A server connector grips a busbar blade between two rows of spring contacts on each side. This part is the front row for one side, which the blade meets first; two go into each connector, 100,000 a year. Measure x from the blade's middle and y towards the bar, in mm.
- It is held against a plate whose face is at x 5.7, from y −10.5 to −1, with two 2.6 holes at y −5.75, 7.5 apart.
- The blade's face is at x 3, give or take 0.3, and its edge stops at y 8.5 at the furthest out. Wipe at least 5.
- The rear row lies on this part's inner side and reaches y 16.7.
- The pocket is 17.4 high and ends at x 6.3 and y 27.1. A lip at its front, from y 25, stops the tips at x 4.25.
- 48 A; about 2 N or more at each contact point with the blade centred.
- Ten contact points together may resist entry with 50 N.

The crown has to lie beyond the rear row, so each finger runs straight along the plate's line to y 16.5, turns in, and has its crown at y 21.4. That leaves 12.9 mm of wipe.

Five separate fingers, 2.7 wide with 0.8 slits, let each find the blade by itself. Phosphor bronze gives the spring; nickel and silver go on after the progressive die.

The free length from the plate is 22.4 mm. At 0.8 thick a finger has 3.4 N/mm, and the blade moves it 0.67, so it presses with 2.3 N before any preload. At 0.6 thick it would be about 1 N. With a preload that brings each to 2.8 N, ten fingers on their 39° ramps resist entry with about 41 N, taking friction as 0.3. Fingers that only touched the lip would have no preload and press with only 2.3 N. So the die bends the knee at y 16.5 by 2° further in than it sits behind the lip: that sets the free crown 0.17 further in, which adds just under 0.6 N. The model shows the part free, as it leaves the die. Its tips then stand 0.35 too far in to pass behind the lip, so a gauge blade in the slot leads them there at assembly.

The section is 10.8 mm², or 4.4 A/mm². Beyond the crown the tips turn forward again and lie flat against the back of the lip, where the blade can't catch them.

The model, in OpenSCAD:

```openscad
// Long contact, free as it leaves the die; the lip holds its tips 0.35 further out.

$fn = 96;

WIDTH = 26;
POCKET_Y = 27.1;
LIP_X = 4.25;
PLATE_X = 5.7;
HEAD_Y = [-10.5, -1];
RIVET_HOLE = 2.6;
RIVET_PITCH = 7.5;
RIVET_Y = (HEAD_Y[0] + HEAD_Y[1]) / 2;
FINGERS = 5;
FINGER_W = 2.7;
SLIT = 0.8;
LEAF_R = 2;
LEAF_CORNER = 1;
LONG_T = 0.8;
LEAF_H = FINGERS * (FINGER_W + SLIT) - SLIT;
LONG_X = PLATE_X - LONG_T / 2;
LONG_LINE = [
    [LONG_X, HEAD_Y[0]],
    [LONG_X, 16.5],
    [2.2, 21.6],
    [LIP_X + LONG_T / 2, 24.6],
    [LIP_X + LONG_T / 2, POCKET_Y - 0.5]
]; // as it sits behind the lip
PRELOAD = 2; // degrees that the knee is bent further in than it sits

function unit(v) = v / norm(v);

function turn(v, a) = [v.x * cos(a) - v.y * sin(a), v.x * sin(a) + v.y * cos(a)];

// The left and right corner points of a strip, t thick, about its centre line.
function strip_sides(line, t) =
    let (
        last = len(line) - 1,
        normals = [for (i = [0 : last - 1]) turn(unit(line[i + 1] - line[i]), -90)],
        mitres = [
            for (i = [0 : last])
                let (m = normals[max(i - 1, 0)], n = normals[min(i, last - 1)])
                    (m + n) * (t / 2 / (1 + m * n))
        ]
    )
    [line - mitres, line + mitres];

// The arc of radius r that rounds the corner p between a and b.
function corner_arc(a, p, b, r) =
    let (
        u = unit(a - p),
        v = unit(b - p),
        half = acos(u * v) / 2,
        centre = p + unit(u + v) * r / sin(half),
        start = p + u * r / tan(half) - centre,
        end = p + v * r / tan(half) - centre,
        sweep = sign(cross(start, end)) * (180 - 2 * half),
        steps = ceil(abs(sweep) / 360 * $fn)
    )
    [for (i = [0 : steps]) centre + turn(start, sweep * i / steps)];

// A line of points with a radius at each corner between its ends.
function rounded(points, radii) =
    let (last = len(points) - 1)
    [
        points[0],
        for (i = [1 : last - 1])
            each corner_arc(points[i - 1], points[i], points[i + 1], radii[i - 1]),
        points[last]
    ];

function reversed(points) = [for (i = [len(points) - 1 : -1 : 0]) points[i]];

// the free line: all beyond the knee is turned towards the blade
knee = LONG_LINE[1];
free_line = [
    for (i = [0 : len(LONG_LINE) - 1])
        i < 2 ? LONG_LINE[i] : knee + turn(LONG_LINE[i] - knee, PRELOAD)
];
sides = strip_sides(free_line, LONG_T);
inside = LEAF_R;
outside = LEAF_R + LONG_T;
left = rounded(sides[0], [inside, outside, inside]);
right = rounded(sides[1], [outside, inside, outside]);

// Extrudes a drawing of the y-z plane along x.
module along_x(length) {
    rotate([90, 0, 90])
        linear_extrude(length)
            children();
}

module leaf() {
    linear_extrude(LEAF_H, center = true)
        polygon(concat(left, reversed(right)));
}

module head_corners() {
    for (side = [0, 1])
        mirror([0, side])
            translate([HEAD_Y[0], LEAF_H / 2])
                difference() {
                    square(2 * LEAF_CORNER, center = true);
                    translate([LEAF_CORNER, -LEAF_CORNER])
                        circle(LEAF_CORNER);
                }
}

module slits() {
    for (i = [0 : FINGERS - 2])
        translate([0, (i - (FINGERS - 2) / 2) * (FINGER_W + SLIT)])
            hull()
                for (y = [SLIT / 2, POCKET_Y - SLIT / 2])
                    translate([y, 0])
                        circle(SLIT / 2);
}

module rivet_holes() {
    for (side = [-1, 1])
        translate([RIVET_Y, side * RIVET_PITCH / 2])
            circle(RIVET_HOLE / 2);
}

difference() {
    leaf();
    along_x(WIDTH) {
        head_corners();
        slits();
        rivet_holes();
    }
}
```
